A long gripper finger has to stand firmly on its moving jaw; this part connects the two. Datum: the jaw's flat top is z 0, and x 0 is the plane where the finger tips meet.

- The jaw's flat top reaches from x −20 to 26 at y 9.3 to 25, and from x 1.5 to 26 at y −9 to 9.3.
- The jaw takes M4 screws at x −5 and x 6, both at y 17.5. Another screw's head, Ø7, stands 1.6 mm proud at x −14, y 17.5.
- The finger is 18 mm wide, y −9 to 9, with its back at x 6. It has M3 threads at z 8 and z 26, reached from behind.
- The opposite finger closes in the space y −9 to 9, x below 0; nothing may enter it.
- That finger stands on a second part like this one, turned half round. When the tips meet, its leg lies at y −23 to −9.3 and reaches x 9.5, so this part must end at y −9.
- Above z 45 only the finger may stand.
- At full grip 138 N pushes the finger toward +x, 215 mm above the jaw.
- Coolant mist; 8,000 a year.

The finger wants to tip outward, and the other finger bars any foot in front of it. So the foot goes beside the fingers, 0.3 mm clear of them, and the part becomes an angle in plan: an upright plate 5.5 mm thick behind the finger, and a leg beside it.

The leg is 21 mm long in the direction of the grip. It stops at x −9.5, 1 mm before the proud screw head. Tipping about the outer edge, 138 × 215 / 16.5 = 1.8 kN comes on the far M4 screw if it works alone.

A length of 38 mm is sawn from an extruded angle in 7075, so the section costs little milling. But saw and die aren't true enough for the seats: 0.1 mm out of square over the foot's 21 mm moves the fingertip by 1 mm, and a leg one degree out of square takes 0.27 of the 0.3 mm beside the fingers. The upright's free edge, at y −9, passes the other part's leg by only 0.3 mm too, and a die can miss the 32 mm width by as much. So the angle is ordered with 0.5 mm to spare on its two inner faces and 1 mm on that edge. These and the underside are milled in one clamping, square within 0.02 mm, which leaves 37 mm of height and a sharp inner corner for the finger's edge. Then the leg is milled down to a foot 7.6 mm high for the screw heads. A rib 4 mm thick stays at full height and ties the upright to the foot. Two countersunk M3 screws hold the finger, flush at the back. The part is anodised.

The model, in build123d:

```python
"""Finger holder. An angle: its foot and rib lie beside the fingers, 21 long in the way of the grip, so the full 138 N at the tip ask 1.8 kN of an M4 screw.
The jaw's flat top, z 0 in the brief, lies at z 131 here; x and y are the same."""

from types import SimpleNamespace as Sizes
from build123d import *

CLEARANCE = {2: 2.4, 3: 3.4, 4: 4.5, 5: 5.5, 6: 6.6}
SINK_D = 6.9  # countersink for ISO 10642 M3
GASKET_GAP = 0.8
BODY = Sizes(neck_d=69, wedge=30, wedge_long=12, head_low=70, long=92, wide=72, corner=13, front=117, wall=3, floor=5, boss=(38, 30.5),
             rebate=2, dowel_x=41.5, dowel_deep=5.2, rib=(3, 2.5))
BODY.rim = BODY.front - GASKET_GAP
STROKE, OVERTRAVEL = 19, 1  # each finger; its slide can go on past where the tips meet, so that they press on thin work too
WIPER = Sizes(t=1.5, gap=1.2, wide=2.4)
RACK = Sizes(middle=-STROKE / 2, long=63, back=25, high=7, screws=4.5, screw_y=17.5, dowels=28)
RACK.top = BODY.front - WIPER.gap
RACK.low = RACK.top - RACK.high
JAW = Sizes(tail=-20, start=1.5, end=26, low=122, top=131, corner=2, inside=4.5, tenon=18, tenon_w=8, play=0.3)
FINGER = Sizes(wide=18, gap=OVERTRAVEL, pad=14, notch_d=5, notch_z=250, shape=((6, 132), (6, 194), (8.5, 196.5), (8.5, 263), (4.5, 267), (4.5, 346)))
HOLDER = Sizes(inner=FINGER.shape[0][0], outer=11.5, tail=-9.5, rib=4, side=23, foot=138.6, top=168, heel_screw=6, screws=(139, 157))
DOWN = (Align.CENTER, Align.CENTER, Align.MAX)


def frame(origin, x, z):
    return Location(Plane(origin=origin, x_dir=x, z_dir=z))


def drilled(d, depth, above=0.0):
    """Holes at the current locations, flat at the bottom."""
    with Locations((0, 0, above)):
        Cylinder(d / 2, depth + above, align=DOWN, mode=Mode.SUBTRACT)


def countersunk(depth):
    """Seats for M3 countersunk screws at the current locations."""
    drilled(CLEARANCE[3], depth)
    with Locations((0, 0, 0.2)):
        Cone(1, SINK_D / 2 + 0.2, SINK_D / 2 - 0.8, align=DOWN, mode=Mode.SUBTRACT)


HOLDER_SEATS = [Pos(x, RACK.screw_y, HOLDER.foot) for x in (RACK.middle + RACK.screws, HOLDER.heel_screw)]
FINGER_SCREWS = [frame((HOLDER.outer, 0, z), (0, 0, 1), (1, 0, 0)) for z in HOLDER.screws]
BESIDE_FINGER = FINGER.wide / 2 + JAW.play


def holder_section():
    near = -FINGER.wide / 2
    return [(HOLDER.inner, near), (HOLDER.outer, near), (HOLDER.outer, HOLDER.side), (HOLDER.tail, HOLDER.side), (HOLDER.tail, BESIDE_FINGER), (HOLDER.inner, BESIDE_FINGER)]


with BuildPart() as holder:
    with BuildSketch(Plane.XY.offset(JAW.top)):
        Polygon(*holder_section(), align=None)
    extrude(amount=HOLDER.top - JAW.top)
    with BuildSketch(Plane.YZ):
        with Locations((BESIDE_FINGER + HOLDER.rib, HOLDER.foot)):
            RectangleRounded(HOLDER.side, HOLDER.top, 0.5, align=Align.MIN)
    extrude(amount=HOLDER.side, both=True, mode=Mode.SUBTRACT)
    with Locations(*HOLDER_SEATS):
        drilled(CLEARANCE[4], HOLDER.foot - JAW.top)
    with Locations(*FINGER_SCREWS):
        countersunk(HOLDER.outer - HOLDER.inner)

result = holder.part
```
